A five-port air valve needs a spool that slides without oil in an 8 mm sleeve of hardened 440C for 50 million cycles, leaking at most 5 L/min at 1.0 MPa; the yearly number is 50,000. Measured from the sleeve's middle, rows of six 3.2 mm windows lie at -14 (EA), -7 (A), 0 (P), 7 (B) and 14 mm (EB), and the spool moves from 1.75 mm on the EA side, where P feeds B and A exhausts, to 1.75 mm on the EB side, where P feeds A and B exhausts, never joining supply to exhaust. A 3.5 mm stem, resting at -20.25 mm, pushes with up to 170 N at proof pressure against a return spring, 7.6 mm outside with 0.6 mm wire, that reaches from 16.75 mm at rest to 28 mm, until a cushion at 22.25 mm stops the spool.

With no rubber on the spool, the gap round it has to hold the air. It is turned from 440C, hardened, ground and lapped to its own sleeve with 6 µm play on the diameter. Both are the same steel, so the gap hardly changes with temperature.

The centre land is 3.5 mm long. In mid-stroke it overlaps the 3.2 mm windows by 0.15 mm at each edge. The land edges stay sharp, as a 0.15 mm chamfer would use up that overlap.

The waists are 4 mm thick. The 38 mm² round them exceeds the 6 × 4.0 = 24 mm² of half-open windows, and 170 N / 12.6 mm² gives only 13.5 MPa. The end lands are 6.25 mm long, so a closed exhaust row is still covered 1.15 mm beyond its outer edge.

A 6 mm nose centres the spring, leaves a 1 mm shoulder for its wire and meets the cushion.

The model, in OpenSCAD:

```openscad
// Spool, drawn in mid-stroke: z = 0 is the sleeve's middle, and +z points toward EB.

$fn = 96;

PITCH = 7;
BORE_D = 11.5;
WINDOW_D = 3.2;
LAP = 0.15;
SLEEVE_BORE = 8;
SPOOL_PLAY = 0.006;
SPOOL_D = SLEEVE_BORE - SPOOL_PLAY;
SPOOL_L = 37;
SPOOL_NOSE_D = 6;
SPOOL_NOSE = 2;
WAIST_D = 4;
WAIST = [WINDOW_D / 2 + LAP, 2 * PITCH - WINDOW_D / 2 - LAP];
EDGE = 0.3;

module tube(outer, inner, z0, z1) {
    rotate_extrude()
        translate([inner / 2, z0])
            square([(outer - inner) / 2, z1 - z0]);
}

// A round bar standing on z = 0, with its top edge chamfered.
module chamfered_bar(d, h, edge) {
    rotate_extrude()
        polygon([
            [0, 0],
            [d / 2, 0],
            [d / 2, h - edge],
            [d / 2 - edge, h],
            [0, h]
        ]);
}

module spool() {
    difference() {
        union() {
            cylinder(d = SPOOL_D, h = SPOOL_L, center = true);
            chamfered_bar(SPOOL_NOSE_D, SPOOL_L / 2 + SPOOL_NOSE, EDGE);
        }
        for (side = [0, 1])
            mirror([0, 0, side])
                tube(BORE_D, WAIST_D, WAIST[0], WAIST[1]);
    }
}

spool();
```
